Please design the frame that fills the gap between a small colour screen and the window above it. It should hide the glass's edges and leave the picture readable at a slant.

Datum: the middle of the picture, on the glass; z is up, sizes in mm.

- Picture: 49 long, 36.7 wide
- On the glass lies a soft dust seal, 55.4 x 42.8 outside, squeezed to 0.28; it needs a flat face to bear on
- Housing deck above: underside at z 2.0 over the datum, 1.8 thick, climbing 1.7° toward the rear
- Opening in the deck: 53.3 x 41
- The window lies on the deck's top face and must not be lifted
- Ribs beside the glass, 43 apart; they hang from the deck, with a 0.4 fillet at their roots

It carries only the seal's squeeze. The workshop is dusty. Volume is 10,000 a year.

A funnel with a flange does this without any fastener. The flange, 56 x 42.8 mm, is larger than the deck's opening, so it is trapped between deck and seal. The ribs beside the glass centre it with 0.1 mm on each side. With sharp upper edges the flange would strike the fillets at the ribs' roots: it would hang about 0.13 mm below the deck, and squeeze the seal to about 0.15 mm instead of 0.28. Its two long upper edges therefore have a 0.5 mm chamfer, which clears the fillets even when the flange lies against a rib. About 0.4 mm of the flange still bears on the deck along each long side.

The flange's top follows the deck's 1.7° slope while its underside stays parallel to the glass. It is therefore a wedge, 0.9 mm thick in front and 2.6 at the rear, and it presses the seal evenly.

The collar passes through the opening with about 0.1 mm of play all round. It ends 0.1 mm below the deck's top face, clear of the window.

The opening starts at the picture's own 49 x 36.7 mm and flares by 12° on every side, so that the walls do not cover the picture's edge at a modest slant.

I mould it in black ABS, which needs no paint to keep reflections down. Only the seal loads it, so a tougher plastic would gain nothing.

The model, in CadQuery:

```python
"""Screen bezel. A dark funnel from the window down to the screen; its flange lies under the deck.
The middle of the picture, on the glass, is at (47.3, 0, 42.2); x points to the rear, z up."""

import math
import cadquery as cq

FAR = 200  # past every face
DRAFT = 1
GAP = 0.1  # on each side of what a moulding locates
TOP = 48.6
CREST_X = 93
TOP_SLOPE = 1.7
LIP_PLAY = 0.15
WINDOW_T = 1
MASK_T = 0.2
DECK_T = 1.8
SCREEN_X, SCREEN_L, SCREEN_W = 47.3, 49, 36.7
BEZEL_W, BEZEL_FLANGE, BEZEL_LEAN = 2.1, 3.5, 12
FLANGE_CHAMFER = 0.5  # clears the 0.4 fillets at the roots of the ribs beside the glass
LCD_HALF = 21.4
LCD_T = 2.2
LCD_GAP = 0.28
MAIN_BOARD_Z = 38.8
MAIN_BOARD_T = 1.2
WINDOW_SINK = WINDOW_T + MASK_T
BOARD_TOP = MAIN_BOARD_Z + MAIN_BOARD_T


def tan(degrees):
    return math.tan(math.radians(degrees))


def span(middle, size):
    return (middle - size / 2, middle + size / 2)


def block(length, width, z, r, draft):
    """A block with round corners about the screen's middle, from z[0] to z[1]; it narrows by the draft on its way."""
    outline = cq.Sketch().rect(length, width).vertices().fillet(r)
    return (
        cq.Workplane("XY", origin=(SCREEN_X, 0, z[0]))
        .placeSketch(outline)
        .extrude(z[1] - z[0], taper=draft)
    )


def top_z(x):
    return TOP - max(CREST_X - x, 0) * tan(TOP_SLOPE)


floor, (front, rear) = BOARD_TOP + LCD_T + LCD_GAP, span(SCREEN_X, SCREEN_L + 2 * BEZEL_FLANGE)


def under_window(depth, half):
    """All from the floor up to a depth below the window's underside."""
    points = [(front, floor), (rear, floor), *[(x, top_z(x) - WINDOW_SINK - depth) for x in (rear, front)]]
    return cq.Workplane("XZ").polyline(points).close().extrude(half, both=True)


bezel = (
    block(SCREEN_L + 2 * BEZEL_W, SCREEN_W + 2 * BEZEL_W, (floor, TOP), r=1, draft=DRAFT)
    .intersect(under_window(GAP, FAR))
    .union(under_window(DECK_T, LCD_HALF))
)

# The edges round all that stands free on the flange
flange_middle = (SCREEN_X, 0, top_z(SCREEN_X) - WINDOW_SINK - DECK_T)
flange = bezel.faces(cq.selectors.NearestToPointSelector(flange_middle)).val()
roots = [edge for wire in flange.innerWires() for edge in wire.Edges()]
bezel = bezel.newObject(roots).fillet(LIP_PLAY)

# The flange's two long upper edges
bezel = bezel.faces("<Y or >Y").edges(">Z").chamfer(FLANGE_CHAMFER)

result = bezel.cut(block(SCREEN_L, SCREEN_W, (floor, TOP), r=0.5, draft=-BEZEL_LEAN))
```
